Between an exoskeleton's lumbar support and the wearer's lower back there must be a cushion, since the waist belt draws the back against it all day. The support is a curved plate, 90 mm tall and about 244 mm across, with a flat middle and sides that turn forward by 39 degrees through bends of about 95 mm radius. Four M4 button heads, 7.6 mm across and 2.2 mm high, stand on its inner face at the corners of a rectangle 30 mm wide and 28 mm high about its middle. The wearer must not feel them. Sweat and daily wiping are normal; 100 a year.

What matters here is that the screw heads never reach the wearer. I take foam 10 mm thick, which leaves 7.8 mm above the heads, and cut a 12 mm hole round each. The foam then lies flat on the plate instead of being pushed up over them.

It covers the plate's full 90 mm height, so no hard edge is left bare above or below. Laid out flat it is a plain strip about 257 mm long, which a laser cuts with its holes in one pass and without a die.

Bent cold round the plate, the strip would keep pulling at its bond and lift at the ends. So it is set hot over a form to the plate's inner curve, with bends of 88.5 mm at its middle, and then bonded on.

The part in build123d (millimetres):

```python
"""Lumbar foam. X runs across the back, Y forward to the wearer, Z along the height; the origin lies 5 mm behind the middle of the plate's inner face, at the back of the belt's webbing."""

import math
from build123d import *

def pairs(x, *ys):
    return [(side * x, y) for y in ys for side in (-1, 1)]


WEB_T = 2
LUMBAR_SCREWS = pairs(15, -14, 14)
LUMBAR_T = 3
LUMBAR_H = 90
FOAM_T = 10
HEAD_ROOM = 12
ALONG_Y = Plane.ZX
CUT = Mode.SUBTRACT


def corner_arc(before, here, after, radius):
    """Start, middle and end of the arc that rounds a corner."""
    u, v = (before - here).normalized(), (after - here).normalized()
    half = math.radians(u.get_angle(v)) / 2
    return here + u * (radius / math.tan(half)), here + (u + v).normalized() * (radius / math.sin(half) - radius), here + v * (radius / math.tan(half))


def closed(arcs):
    """The face inside a round of arcs and sharp corners, joined by straight lines."""
    with BuildSketch(mode=Mode.PRIVATE) as sketch:
        with BuildLine():
            for arc, following in zip(arcs, arcs[1:] + arcs[:1]):
                if len(arc) == 3:
                    ThreePointArc(*arc)
                if (following[0] - arc[-1]).length > 1e-4:
                    Line(arc[-1], following[0])
        make_face()
    return sketch.sketch


def outline(points):
    """A polygon with rounded corners."""
    spots = [Vector(p[:2]) for p in points]
    return closed([corner_arc(spots[k - 1], spots[k], spots[(k + 1) % len(spots)], p[2]) if len(p) == 3 else (spots[k],) for k, p in enumerate(points)])


def beside(path, distance):
    """A path with rounded corners, moved to its left."""
    spots, moved = [Vector(p[:2]) for p in path], []
    for k, point in enumerate(path):
        u = (spots[max(k, 1)] - spots[max(k, 1) - 1]).normalized()
        v = (spots[k + 1] - spots[k]).normalized() if k < len(path) - 1 else u
        at = spots[k] + Vector(-u.Y - v.Y, u.X + v.X) * (distance / (1 + u.dot(v)))
        moved.append((at.X, at.Y, point[2] - distance * math.copysign(1, u.cross(v).Z)) if len(point) == 3 else (at.X, at.Y))
    return moved


def band(path, thickness):
    """The edge view of a strip that is bent along a path."""
    return outline(beside(path, -thickness / 2) + beside(path, thickness / 2)[::-1])


def prism(sketch, start, end, mode=Mode.ADD, plane=Plane.XY):
    extrude(plane.offset(start) * sketch, end - start, dir=plane.z_dir, mode=mode)


def rounds(points, diameter, start, end, mode=Mode.ADD, plane=Plane.XY):
    with Locations([plane.location * Pos(*p, (start + end) / 2) for p in points]):
        Cylinder(diameter / 2, abs(end - start), mode=mode)


def holes(points, diameter, start, end, plane=Plane.XY):
    rounds(points, diameter, start, end, CUT, plane)


LUMBAR_PATH = [(-122, 42), (-74, WEB_T + LUMBAR_T / 2, 95), (74, WEB_T + LUMBAR_T / 2, 95), (122, 42)]
LUMBAR_FOAM_PATH = beside(LUMBAR_PATH, (LUMBAR_T + FOAM_T) / 2)
path = LUMBAR_FOAM_PATH
thickness = FOAM_T
width = LUMBAR_H
points = LUMBAR_SCREWS
diameter = HEAD_ROOM

with BuildPart() as strip:
    prism(band(path, thickness), -width / 2, width / 2)
    if points:
        holes([(z, x) for x, z in points], diameter, -20, 20, ALONG_Y)

result = strip.part
```
